At the tail of a driverless truck, two removable steel panels, 5 mm thick, meet near the middle and need something behind them to be screwed to. Heights are from the floor: a bumper's top face at 99 mm is the only support, and each panel has one 9 mm hole on the truck's centre line, at 116 mm for one and 176 mm for the other, for M8 x 12 button-head screws. The panel with the lower hole reaches down to 99.6 mm. Laser scanners look out on both sides from 85 mm off the centre line, so nothing may stand beyond that; the panels only carry their own weight and an occasional knock, and 400 trucks are built a year.

Both holes lie on one vertical line, so a single upright serves both panels. A piece of 25 x 8 flat bar in S235 does it: sawn to length, drilled and tapped, with no other work.

It stands on the bumper and is welded there, at its back and sides only: in front, the panel ends 0.6 mm above the bumper, and a fillet would hold it off the post. It runs from 99 to 188.5 mm, which leaves 12.5 mm above the upper thread's axis, the same as at its sides.

The screws are 12 mm long and the panel takes 5, so 7 mm of thread engages in the 8 mm bar and no screw end sticks out behind. At 25 mm wide the post stays well inside the 85 mm limit and hides nothing from the scanners.

The model, in CadQuery:

```python
"""Band post, drawn lying flat: x runs across the truck from its centre line, y is the height above the floor, and z = 0 is the face that the panels lie on."""

import cadquery as cq

SCAN_LOW = 99
BAND_SLOT_Z = 176
BAND_SCREWS = [(-243, BAND_SLOT_Z), (243, BAND_SLOT_Z), (0, BAND_SLOT_Z), (0, 116)]
BAND_STRAP = (88, 25, 8)

_, wide, thick = BAND_STRAP
screws = cq.Workplane("XY").pushPoints(BAND_SCREWS[2:]).circle(8 / 2).extrude(thick)
post = (
    cq.Workplane("XY", origin=(0, SCAN_LOW, 0))
    .box(wide, BAND_SLOT_Z + wide / 2 - SCAN_LOW, thick, centered=(True, False, False))
    .cut(screws)
)

result = post
```
